Thirty millimetres out from a model glider's centre, a stiff spar box interrupts the wing's rib, and a short separate piece must carry the section on to the nose. From the trailing edge and the flat underside, the box's front wall stands 138.4 mm ahead, and a 4 mm nose dowel is centred 175.1 mm ahead and 6 mm up. The skins' inner faces lie 0.6 mm up and, at the box, 19.6 mm up. On the inboard side a 3 mm thick, 11 mm wide pad for a wing screw lies on the lower skin and butts against the piece beside the box; the screw pulls with about 11 N at 6 g. The panel is closed and stays dry. There are two per aircraft, so 1,000 a year.

The piece does two jobs: it holds the nose to shape, and it supports the end of a loaded screw pad. The second rules out soft wood that could split along its grain, so I laser-cut it from 2 mm plywood.

It is about 37 mm long and 19 mm deep at the box. The rear edge is straight and glues flat to the box's wall. The front ends in a round hollow of 2.1 mm radius that seats the dowel and leaves a little room for its slant. Top and bottom follow the skins' inner faces, so both skins glue along its whole length. An 8 mm hole goes through the middle, higher than the pad's top, with more than 4 mm of wood above and below it.

The part in build123d (millimetres):

```python
"""Nose rib. Ahead of the joiner box, in line with the rib that the box interrupts."""

import math
from functools import cache
from build123d import *

GLUE, TIGHT = 0.125, 0.02  # bond line on each side in a slot, and on a butt
FILM = 0.05  # iron-on polyester covering, and hinge tape
PANEL = 630
ROOT_CHORD, END_CHORD = 179, 126
TE_RUN, TE_SLOPE = 5, 0.21  # the two surfaces would meet this far behind the blunt trailing edge
SECTION = [  # modified N-10, from below round the nose: % of chord aft, % of chord up, radius
    (16, 0, 250), (8, 0.25, 60), (3.4, 0.8, 11), (-1.2, 3, 2.05), (2.2, 6.3, 11), (6, 8.4, 30),
    (11.5, 10.1, 45), (18.8, 11.1, 50), (30.5, 11.1, 200), (43, 10.5, 250), (56, 44 * TE_SLOPE, 150)]
NOSE, CREST = 3, 7  # rows of the nose and of the highest line
SHEET, SHEET_TO = 0.5, 25.5
SHEET_ROOT, SHEET_SWEEP = 46, 150  # the root sheeting curves into it between these stations
LE_D = 4  # nose dowel
SPAR_AT, CAP_WIDE, CAP_NARROW, CAP_PLAY = 23.5, 8, 5.5, 0.2
UPPER_CAP, LOWER_CAP, WEB = 2, 1.5, 1
RIB, TE_NOTCH = 2, 4
RIB_X = [1, 30, 98, 145, 200, 255, 310.5, 372, 414.5, 468, 522, 576, PANEL - RIB / 2]
BOX_RIB = 2
AILERON_RIB = 6
BAY_RIB = 7
RIB_HOLES = [(13, 0.45), (38, 0.55), (52, 0.55), (65, 0.5)]  # % of chord, share of the depth
LEAD_Y, LEAD_Z, LEAD_SLOT = 66, 6.5, (12, 6.5)  # way of the servo lead, wide enough for a plug in its socket
LEAD_RISE = 1  # beside the servo bay
TE_WIDE, REAR_SPAR = 22, 3
AILERON_CHORD = 32
HINGE_GAP = 0.5
JOINER_Z = 10
BOX_WEB = 1.5  # plywood on both sides of the joiner's socket
SOCKET_D = 6
PIN_D, PIN_Y, PIN_Z, PIN_HALF = 2, 45, 5, 34  # incidence pin


def tan(angle):
    return math.tan(math.radians(angle))


SKIN = FILM + TIGHT  # depth of the wood under the film's outer face
CORE = SKIN + SHEET
SPAR_REAR = AILERON_CHORD + HINGE_GAP


def chord(x):
    return ROOT_CHORD + (END_CHORD - ROOT_CHORD) * x / PANEL + TE_RUN


def station(x, percent):
    return chord(x) * (1 - percent / 100) - TE_RUN


def aft_top(y, depth=0):
    return (y + TE_RUN) * TE_SLOPE - depth * math.hypot(1, TE_SLOPE)


def crest(x):
    return chord(x) * SECTION[CREST][1] / 100


@cache
def wing_bends():
    """The skin is flats and round bends, so that it unrolls: each bend's axis point and way, both normals, and radius."""
    rows = [(100, 0, 0), *SECTION, (100, 0, 0)]
    root, end = ([Vector(x, station(x, aft), chord(x) * up / 100) for aft, up, _ in rows] for x in (0, PANEL))
    normals = [(b - a).cross(c - a).normalized() for a, b, c in zip(root, root[1:], end)]
    return [(a - (m + n) * (row[2] / (1 + m.dot(n))), (b - a).normalized(), m, n, row[2])
            for a, b, m, n, row in zip(root[1:], end[1:], normals, normals[1:], SECTION)]


ALL_BENDS = range(len(SECTION))


def skin_point(k, share, x, depth, lean=0):
    """A point of bend k at station x."""
    centre, way, first, last, radius = wing_bends()[k]
    point = centre + (first * (1 - share) + last * share).normalized() * (radius - depth)
    return point + way * ((x + lean * point.Z - point.X) / (way.X - lean * way.Z))


def airfoil(x, depth):
    """The section at one station as a face: X forward, Y up."""
    arcs = [[skin_point(k, share, x, depth) for share in (0, 0.5, 1)] for k in ALL_BENDS]
    rear = 0 if depth <= SKIN else 10
    low, high = Vector(x, rear, depth), Vector(x, rear, aft_top(rear, depth))
    edges = [Edge.make_line(arcs[-1][2], high), Edge.make_line(high, low)]
    for before, arc in zip([low, *(a[2] for a in arcs)], arcs):
        edges += [Edge.make_line(before, arc[0]), Edge.make_three_point_arc(*arc)]
    return Plane.YZ.offset(x).to_local_coords(Face(Wire(edges)))


def wing_top(x, y):
    return Plane.XY.to_local_coords(airfoil(x, 0) & Edge.make_line((y, -1), (y, 30))).bounding_box().max.Y


def sheet_edge(x):
    """Where the sheeting ends, toward the trailing edge."""
    if x >= SHEET_SWEEP:
        return station(x, SHEET_TO)
    share = min((SHEET_SWEEP - x) / (SHEET_SWEEP - SHEET_ROOT), 1)
    return TE_WIDE + (station(SHEET_SWEEP, SHEET_TO) - TE_WIDE) * math.sqrt(1 - share ** 2)


SPAR_SWEEP = math.degrees(math.atan((station(0, SPAR_AT) - station(PANEL, SPAR_AT)) / PANEL))
BOX_HALF = SOCKET_D / 2 + TIGHT + BOX_WEB


def cap_half(x):
    return (CAP_WIDE + (CAP_NARROW - CAP_WIDE) * x / PANEL) / 2


def web_lap(x):
    return crest(x) / 2


@cache
def rib_outline(n):
    inner, outer = RIB_X[n] - RIB / 2, RIB_X[n] + RIB / 2
    lean = 0.04 if n == 0 else 0
    rear = (TE_WIDE - TE_NOTCH if n <= AILERON_RIB else SPAR_REAR + REAR_SPAR) + TIGHT
    edge = min(sheet_edge(inner), sheet_edge(outer)) - 0.1
    spar, skew = station(RIB_X[n], SPAR_AT), station(inner, SPAR_AT) - station(outer, SPAR_AT)
    nose = skin_point(NOSE, 0.5, RIB_X[n], SECTION[NOSE][2])
    with BuildSketch(mode=Mode.PRIVATE) as rib:
        if edge > TE_WIDE:  # full depth behind the sheeting
            add(airfoil(outer, SKIN))
            with Locations((edge, -1)):
                Rectangle(200, 30, align=Align.MIN, mode=Mode.SUBTRACT)
        add(airfoil(outer + lean * 15, CORE + lean))
        with Locations((rear, -1)):
            Rectangle(50, 30, align=(Align.MAX, Align.MIN), mode=Mode.SUBTRACT)
        with Locations((nose.Y, nose.Z)):
            Circle(LE_D / 2 + skew * 0.7, mode=Mode.SUBTRACT)
        notch = 2 * cap_half(inner) + skew + CAP_PLAY
        with Locations((spar, CORE + LOWER_CAP + TIGHT + lean)):
            Rectangle(notch, 5, align=(Align.CENTER, Align.MAX), mode=Mode.SUBTRACT)
        with Locations((spar, crest(outer) - CORE - UPPER_CAP - TIGHT - lean)):
            Rectangle(notch, 5, align=(Align.CENTER, Align.MIN), mode=Mode.SUBTRACT)
        if BOX_RIB <= n < len(RIB_X) - 1:  # half lap with the shear web
            with Locations((spar, 0)):
                Rectangle(WEB + skew + 2 * GLUE, web_lap(RIB_X[n]) + 0.1, align=(Align.CENTER, Align.MIN), mode=Mode.SUBTRACT)
        if n == 0:
            with Locations((spar, JOINER_Z)):
                Circle(SOCKET_D / 2 + GLUE, mode=Mode.SUBTRACT)
        elif n < BOX_RIB:  # the joiner box runs through unbroken
            with Locations((spar, 0)):
                Rectangle(2 * (BOX_HALF + TIGHT) + skew, 60, mode=Mode.SUBTRACT)
        if RIB_X[n] < PIN_HALF:
            with Locations((PIN_Y - RIB_X[n] * tan(SPAR_SWEEP), PIN_Z)):
                Circle(PIN_D / 2 + GLUE, mode=Mode.SUBTRACT)
        if 0 < n <= BAY_RIB:
            with Locations((LEAD_Y, LEAD_Z + (LEAD_RISE if n == BAY_RIB else 0))):
                SlotOverall(*LEAD_SLOT, mode=Mode.SUBTRACT)
        for percent, share in RIB_HOLES if n else []:
            y = station(RIB_X[n], percent)
            deep = wing_top(outer, y)
            free = abs(y - LEAD_Y) > (LEAD_SLOT[0] + deep * share) / 2 + 2 or n > BAY_RIB
            if free and y > rear + 8:
                with Locations((y, deep / 2)):
                    Circle(round(deep * share) / 2, mode=Mode.SUBTRACT)
    return rib.sketch


outline = rib_outline(1).faces().sort_by(Axis.X)[-1]
thickness = RIB

with BuildPart() as part:
    extrude(outline, amount=thickness / 2, both=True)

result = part.part
```
